The tail of a toy gecko is a chain of spiked scales that swings freely as the toy drives. This is the third of nine. Datum: the upright front pivot axis, z = 0 on the ground, x toward the tip.

- Link before: a closed eye, 7 mm outside, from z = 2.8 to 8.5. Its bore is 4.8 mm at the bottom and widens upward by 0.5 degrees a side. Its scale ends in two faces raked 21 degrees, each 1.3 mm from the pivot axis.
- Link after: pivots at x = 15 on a 4.6 mm pin, pushed in from above, with barbs that catch under z = 2.8. It rests at z = 8.5. Its scale has a square front 1.3 mm behind that axis.
- Swing at both pivots: 21 degrees each way, then a firm stop.
- Load: six further links, under 10 g.
- Stay 1 mm off the ground and below z = 26.
- Assembly by hand, without tools or loose parts.
- 200,000 a year.

Hand assembly without loose parts means a snap joint, and polypropylene takes the bending. Pin, eye and scale all lie along one upright draw, so the mould needs no slides.

The 4.6 mm pin is split by a 1.2 mm slot. A barb on each half stands out 0.45 mm and catches 0.35 mm under the eye. A flat on each side of the pin, over the barbs, leaves each half 1.3 mm thick. To pass the bore each half bends 0.35 mm over about 5.9 mm, a strain of 1.5 x 1.3 x 0.35 / 5.9² = 2.0%.

At the rear a closed eye with a 1.1 mm wall takes the next pin. Its bore runs up through the scale, so that the pin can enter from above. A keel about 1.5 mm thick joins pin and eye, with its lower edge at z = 1.5.

The scale is a hollow gable with 0.8 mm walls, 13 mm wide, with one tall spike and two small ones. Its square front and its rear, raked 21 degrees, meet the neighbours flat at the end of the swing.

CAD program (CadQuery, mm):

```python
"""Tail link 3."""

import math
import cadquery as cq


def tan(angle):
    return math.tan(math.radians(angle))


def flipped(points):
    """The same points on the other side of the spine."""
    return [(-x, y) for x, y in reversed(points)]


def whole(half):
    """A symmetric outline from its one half."""
    return half + [p for p in flipped(half) if p[0]]


DRAFT = 1
SIDES = (1, -1)
PLAY = 0.2
OVER_TAIL = 26
TAIL = [(11.5, 6, 11, 17.5, 20, 27), (17, 6.5, 11, 18.5, 23.3, 20), (15, 6.5, 11, 18.8, 23.3, 11), (13, 6.2, 11, 18.2, 22.5, 20), (14, 5.8, 11, 17.2, 20.5, 19),
        (14, 5.4, 9.5, 15.6, 18.5, 20), (14, 4.8, 6.6, 12.8, 16.5, 7), (12, 4.2, 6.2, 10.6, 13.2, -3), (17, 3.6, 5.8, 8.8, 10.6, -8)]
TAIL_PINS = [(4.6, 7.5), *[(4.6, 8.5)] * 4, (4.6, 8), (3.8, 6.4), (3.8, 6), (3.8, 5.6)]  # each link's split pin, and the top of the closed eye that it snaps into
TAIL_SWING = 21
SCALE_WALL, SCALE_FRONT, KEEL_T, KEEL_Z = 0.8, 1.3, 1.7, 1.5
SCALE_SHRINK, SCALE_FALL = 0.9, 0.8
RING_Z, RING_WALL, RING_ROOM = 2.8, 1.1, 0.4  # the eyes of the links
BARB_Z, BARB, BARB_W, BARB_LAND, PIN_SLIT = RING_Z - PLAY / 2, 0.45, 2.4, 0.2, 1.2  # a barb on each half of a pin catches 0.35 under the eye


def post(x, d, root, end, draft=DRAFT / 2):
    """A round boss or hole along Z, of diameter d at its end and wider toward its root."""
    height = abs(end - root)
    direction = cq.Vector(0, 0, 1 if end > root else -1)
    return cq.Workplane(obj=cq.Solid.makeCone(d / 2 + height * tan(draft), d / 2, height, cq.Vector(x, 0, root), direction))


def pad(x0, x1, width, z0, z1, draft=0.0):
    """An oblong across the spine, drawn at z0 and extended to z1, narrowing by the draft."""
    inset = 2 * abs(z1 - z0) * tan(draft)
    return (
        cq.Workplane("XY", origin=((x0 + x1) / 2, 0, z0))
        .rect(x1 - x0, width)
        .workplane(offset=z1 - z0)
        .rect(x1 - x0 - inset, width - inset)
        .loft(ruled=True)
    )


def ring_d(k):
    """Over the eye that holds link k."""
    return TAIL_PINS[k][0] + PLAY + 2 * RING_WALL


def scale_roof(k, wall=0.0):
    """The gabled scale of link k, narrower and lower toward the tip."""
    length, half, eaves, ridge = TAIL[k][:4]
    gables = []
    for x, w, top in ((SCALE_FRONT - 0.3, half - wall, ridge - wall), (length + 1.5, half * SCALE_SHRINK - wall, ridge - SCALE_FALL - wall)):
        outline = whole([(w, eaves - wall), (w - 0.17 * (top - eaves + wall), top - 0.24 * w - 0.3), (0.45 * w, top - 0.3), (0, top)])
        gables.append(cq.Wire.makePolygon([cq.Vector(x, y, z) for y, z in outline], close=True))
    return cq.Workplane(obj=cq.Solid.makeLoft(gables, True))


def scale_plan(k, wall=0.0, nose=10):
    """A scale's front is square, with a flat on each side of its pin, over the barbs. Its rear is raked, so that the next scale meets it flat."""
    length, _, eaves = TAIL[k][:3]
    front, flat = SCALE_FRONT + wall, math.sqrt(TAIL_PINS[k][0] ** 2 - (BARB_W + PLAY) ** 2) / 2 - (eaves - BARB_Z) * tan(DRAFT / 2)
    apex = length + (SCALE_FRONT - wall) / math.cos(math.radians(TAIL_SWING))
    rear = [(apex - 10 * tan(TAIL_SWING), 10), (apex, 0)]
    half = ([] if wall else [(-nose, flat), (front, flat)]) + [(front, 10)] + rear
    return (
        cq.Workplane("XY")
        .polyline([(x, -y) for x, y in half] + [(x, y) for x, y in reversed(half) if y])
        .close()
        .offset2D(eaves * tan(DRAFT / 2), "intersection")
        .extrude(OVER_TAIL, taper=DRAFT / 2)
    )


def spike(x, y, base, top, length, width):
    return (
        cq.Workplane("XY", origin=(x, y, base))
        .rect(length, width)
        .workplane(offset=top - base)
        .rect(1.1, 0.8)
        .loft(ruled=True)
    )


def turned(points):
    """A profile of radii and heights, revolved about Z."""
    return cq.Workplane("XZ").polyline(points).close().revolve(360, (0, 0, 0), (0, 1, 0))


k = 2

(length, half, eaves, ridge, tip, _), (pin, shoulder) = TAIL[k], TAIL_PINS[k]
middle, shoulder = length / 2 + 0.3, shoulder + PLAY / 2

hollow = scale_roof(k, SCALE_WALL).intersect(scale_plan(k, SCALE_WALL))
room = scale_roof(k, SCALE_WALL / 2).union(pad(0, 2 * length, 20, 0, eaves))
bones = (
    pad(SCALE_FRONT + 0.3, length - (ring_d(k + 1) / 2 - 0.4), KEEL_T, ridge, KEEL_Z, DRAFT / 2)
    .cut(post(0, ring_d(k) + 2 * RING_ROOM, 0, shoulder))
    .union(pad(middle - 0.5, middle + 0.5, 0.72 * half, ridge, KEEL_Z + 2, DRAFT / 2))
    .union(post(length, ring_d(k + 1), ridge, RING_Z))
    .intersect(room)
)

link = scale_roof(k).union(spike(middle, 0, ridge - 1.6, tip, length - 5.8, 2.2))
for side in SIDES:
    link = link.union(spike(middle, side * 0.52 * half, ridge - 2.2, ridge + 0.9, 4, 1.7))
link = link.cut(hollow).union(bones)

waist, top = pin / 2 + (eaves - BARB_Z) * tan(DRAFT / 2), ridge - 0.9
link = link.union(
    turned([(0, KEEL_Z), (pin / 2 - 0.3, KEEL_Z), (pin / 2, BARB_Z), (waist, eaves), (waist - (top - eaves) * tan(DRAFT / 2), top), (0, top)])
).intersect(scale_plan(k))

barbs = turned(
    [(0, KEEL_Z), (pin / 2 - 0.1, KEEL_Z), (pin / 2 + BARB, BARB_Z - BARB_LAND), (pin / 2 + BARB, BARB_Z), (0, BARB_Z)]
).intersect(pad(-BARB_W / 2, BARB_W / 2, 2 * pin, 0, BARB_Z))

link = (
    link.union(barbs)
    .cut(pad(-pin, pin / 2 + RING_ROOM, PIN_SLIT, KEEL_Z, shoulder, DRAFT / 2))
    .union(post(length, ring_d(k + 1), TAIL_PINS[k + 1][1], RING_Z))
    # The bore for the pin of the next link, which has the pin's draft.
    .cut(post(length, TAIL_PINS[k + 1][0] + PLAY, OVER_TAIL, RING_Z))
)

result = link
```
